A steering actuator swings an underwater thruster through this bracket, which stands on the flat front face of the thruster's body and holds the actuator's rod end. From the gimbal's centre (x forward, y to port, z up) the face lies at x = 10 mm and the rod end's ball at (26, −60, 28); the ball is 9 mm wide with a 6 mm bore, its axis is upright and its screw is driven from above. The face has two M5 threads, 12 mm deep, at y = −60, z = 3 and −15. The pull is 300 N either way along x, 460 N at peak. The motor's housing fills a 41 mm radius about the x axis, and an arm swings past beyond y = −70. It works in sea water; 12 are needed a year.

The ball stands 16 mm ahead of the face, so the bracket is an upright plate with a ledge on top, milled from 6061-T6 from the side, drilled from the front and from above, and anodised.

The ledge's top lies at z = 23.5, half the ball's width under its centre. An M6 thread goes through its 11 mm and takes the rod end's screw from above. The width is 16 mm, from y = −52 to −68: 11 mm clear of the motor, 2 mm short of the swinging arm's room.

Two M5 screws, 18 mm apart, hold the 10 mm upright to the body. At the upper one the peak pull bends it with 460 × 25 = 11.5 N m. With the hole taken off, (16 − 5.5) × 10² / 6 = 175 mm³ is left, so 66 MPa against 240 at yield. The inner corner has a 4.5 mm radius, because the ledge's load turns there and a cutter must reach it.

The model, in build123d:

```python
"""Yaw bracket. x and z run from the gimbal's centre, y from the bracket's middle, which lies at y = -60 from that centre."""

from build123d import *

FORE = (1, 0, 0)
UP = (0, 0, 1)
G_EIGHTH, G_QUARTER = 9.73, 13.16  # pipe threads, ISO 228
PITCH = {2.5: 0.45, 3: 0.5, 4: 0.7, 5: 0.8, 6: 1, 8: 1.25, 10: 1.5, 12: 1.5, 14: 1, 16: 2, 18: 1.5, 20: 1.5, 24: 1.5, G_EIGHTH: 0.907, G_QUARTER: 1.337}
CLEARANCE = {2.5: 2.9, 3: 3.4, 4: 4.5, 5: 5.5, 6: 6.6, 8: 9, 10: 11, 20: 22}  # ISO 273, medium
BALL_FRONT = 10
YAW_BRACKET_T = 10
YAW_PIN = Vector(26, -60, 28)
EYE_WIDTH = 9


def at(point, way=UP, across=None):
    return Location(Plane(origin=point, z_dir=way, x_dir=across))


YAW_BRACKET_SCREWS = [at((BALL_FRONT + YAW_BRACKET_T, YAW_PIN.Y, z), FORE) for z in (3, -15)]


def tap_drill(size):
    return round(size - PITCH[size], 2 if size <= 3 else 1)


class RoundCut(BasePartObject):
    """Cuts a hole of the given (radius, z) outline at each location."""

    def __init__(self, outline):
        points = [(0, 0, outline[0][1]), *[(r, 0, z) for r, z in outline]] + ([(0, 0, outline[-1][1])] if outline[-1][0] else [])
        super().__init__(Solid.revolve(Face(Wire.make_polygon(points)), 360, Axis.Z), mode=Mode.SUBTRACT)


class Drilled(RoundCut):
    """A plain hole, from `above` the location to `depth` under it."""

    def __init__(self, d, depth, above=1):
        super().__init__([(d / 2, above), (d / 2, -depth)])


class Tapped(RoundCut):
    """A thread at its major diameter; a blind one has the tap drill's room and point under it."""

    def __init__(self, size, depth, through=False):
        r, floor = tap_drill(size) / 2, depth + 2 * PITCH[size]
        super().__init__([(size / 2, 1), (size / 2, -depth)] + ([] if through else [(r, -depth), (r, -floor), (0, -floor - 0.6 * r)]))


top = YAW_PIN.Z - EYE_WIDTH / 2
with BuildPart() as bracket:
    with BuildSketch(Plane.XZ) as side:
        Polygon((BALL_FRONT, -21), (BALL_FRONT + YAW_BRACKET_T, -21), (BALL_FRONT + YAW_BRACKET_T, top - 11), (34, top - 11), (34, top), (BALL_FRONT, top), align=None)
        fillet(side.vertices().sort_by_distance((BALL_FRONT + YAW_BRACKET_T, top - 11))[0], 4.5)
    extrude(amount=8, both=True)
    with Locations((0, -YAW_PIN.Y, 0)), Locations(YAW_BRACKET_SCREWS):
        Drilled(CLEARANCE[5], YAW_BRACKET_T)
    with Locations((YAW_PIN.X, 0, top)):
        Tapped(6, 12, through=True)

result = bracket.part
```
